- Job: hold the two side plates of a gripper housing apart at one corner, and carry the edge of a sheet cover.
- Datum: the front plate's inner face, on the bar's axis.
- Plates: inner faces 58 mm apart. Each has a counterbored 5.5 mm hole on the axis, whose M5 screw reaches 6 mm past the inner face.
- Cover: 2 mm sheet lying 6 mm outward from the axis, with 4.5 mm holes 12 and 46 mm from the datum. Its M4 screws reach 6 mm below the sheet.
- Room: a belt passes on the inner side; 8 mm from the axis is free.
- Load: up to 47 N sideways from the rear plate, if one bar took it all.
- Dry hall; the cover is black. 80 a year.

The cover's face lies 6 mm from the axis, so a standard 12 mm square bar fits as it comes and stays inside the 8 mm left by the belt. It is sawn from 6061, and both ends are faced to 58 mm, since that length sets the plates apart. It is then anodised black.

Bending is slight. Held at both ends, 47 N gives 47 × 58 / 2 = 1,360 Nmm, about 5 MPa even with the end's thread taken out.

Each end has an M5 thread 7.2 mm deep for the 6 mm of screw. The drill stops at 8.5 mm, which leaves 1.5 mm before the nearest cover hole. The two M4 holes run right through the bar, so there is no depth to watch and chips fall out.

The part in build123d (millimetres):

```python
"""Cross bar. Z runs along its axis; z = 0 is the front plate's outer face, so the datum is at z = -12 and the bar runs from there to z = -70."""

from build123d import *

PITCH = {2: 0.4, 3: 0.5, 4: 0.7, 5: 0.8}
DEPTH = 82
PLATE = 12
BAR = 12
INSIDE = DEPTH - 2 * PLATE
TIE_THREAD = 7.2
COVER_SCREW_Z = [-DEPTH / 2 + 17, -DEPTH / 2 - 17]
FRONT = (0, 0, 1)
REAR = (0, 0, -1)
UP = (0, 1, 0)
UNDER_TOP = (Align.CENTER, Align.CENTER, Align.MAX)


def facing(points, way):
    """Places on a face that looks along way."""
    return [Plane(point, z_dir=way).location for point in points]


def tap_drill(d):
    return round(d - PITCH[d], 2)


def drill_depth(d, thread):
    return thread + 1.5 * PITCH[d] + 0.05


def holes(points, way, d, depth):
    """Plain holes, sunk into a face that looks along way."""
    with Locations(*facing(points, way)):
        Cylinder(d / 2, depth, align=UNDER_TOP, mode=Mode.SUBTRACT)


def tapped_holes(points, way, d, thread):
    holes(points, way, d, thread)
    holes(points, way, tap_drill(d), drill_depth(d, thread))


with BuildPart() as bar:
    with Locations((0, 0, -DEPTH / 2)):
        Box(BAR, BAR, INSIDE)
    tapped_holes([(0, 0, -PLATE)], FRONT, 5, TIE_THREAD)
    tapped_holes([(0, 0, PLATE - DEPTH)], REAR, 5, TIE_THREAD)
    holes([(0, BAR / 2, z) for z in COVER_SCREW_Z], UP, 4, BAR)

result = bar.part
```
